- Ties the spinning bell of a drone's outrunner motor to its two bearings, and centres the propeller on the bell.
- Heights below are measured upward along the axis from the motor's datum plane.
- Lower bearing, 10 mm bore: 7 to 13. Upper bearing, 10 mm bore: 28 to 33. A loose spacer stands between their inner rings.
- Bell: a 10 mm bore from 33 to 45. Its underside rests on the upper inner ring.
- Propeller hub: sits on the bell at 45, is 7 mm thick and has a 13 mm bore.
- Nothing may hang below 2, where the electronics begin.
- Up to 110 N of lift pulls the bell upward. It must reach the lower bearing's inner ring. The motor's torque goes from bell to propeller directly.
- Up to 6,000 rpm, outdoors and damp.
- Quantity: 600 a year.

Lift has to pass from the bell down to the lower bearing, so the shaft works as a headed bolt. The head, 12.95 mm across and 2.5 mm high, rests on top of the bell and takes the 110 N. It also fits the propeller hub's 13 mm bore with 0.05 mm of play, so no separate centring ring is needed.

The bell's seat is 10.03 mm, a press fit. The bearing length is 9.995 mm, so both inner rings push on by hand.

The lower end has an M4 thread, 9 mm deep, for a screw and wide washer. The shaft ends at 7.5, which is 0.5 mm inside the bearing's face. The washer therefore bears on the inner ring and clamps both rings and the spacer against the bell. If the shaft stood proud, the washer would stop on it and leave the rings loose.

It is turned from 420 stainless, which resists damp and can be hardened. At 48 HRC the seats stand up to fretting, and they are ground to size afterwards.

The model, in build123d:

```python
"""Motor shaft."""

from build123d import *

STATOR_TOP = 33
SHAFT_D = 10
SHAFT_HEAD = 13
SHAFT_PRESS = 0.03
JOURNAL_PLAY = 0.005
LOW_BEARING_Z = 7
SHAFT_END = LOW_BEARING_Z + 0.5  # short of the ring's face, so that the end screw clamps both inner rings and their spacer against the bell
BELL_TOP = 45


def half_section(outside, inside=()):
    """The half section of a turned piece; both lists are (diameter, z), from low to high."""
    inside = inside or [(0, outside[0][1]), (0, outside[-1][1])]
    with BuildSketch(Plane.XZ) as sketch:
        Polygon(*[(d / 2, z) for d, z in [*outside, *inside[::-1]]], align=None)
    return sketch.sketch


SHAFT_SEATS = [(SHAFT_D - JOURNAL_PLAY, SHAFT_END + 0.5, STATOR_TOP),  # g5: both bearings are pushed on, and clamped
               (SHAFT_D + SHAFT_PRESS, STATOR_TOP, BELL_TOP)]  # for the bell
SHAFT_OUTSIDE = [(SHAFT_D - 1, SHAFT_END), *[(d, z) for d, *ends in SHAFT_SEATS for z in ends], (SHAFT_HEAD - 0.05, BELL_TOP), (SHAFT_HEAD - 0.05, BELL_TOP + 2), (SHAFT_HEAD - 1, BELL_TOP + 2.5)]
SHAFT_TAP, SHAFT_DRILL = 9, 11.5
outside = SHAFT_OUTSIDE
inside = [(4, SHAFT_END), (4, SHAFT_END + SHAFT_TAP), (3.3, SHAFT_END + SHAFT_TAP), (3.3, SHAFT_END + SHAFT_DRILL), (0, SHAFT_END + SHAFT_DRILL + 1), (0, BELL_TOP + 2.5)]

with BuildPart() as part:
    revolve(half_section(outside, inside), Axis.Z)

result = part.part
```
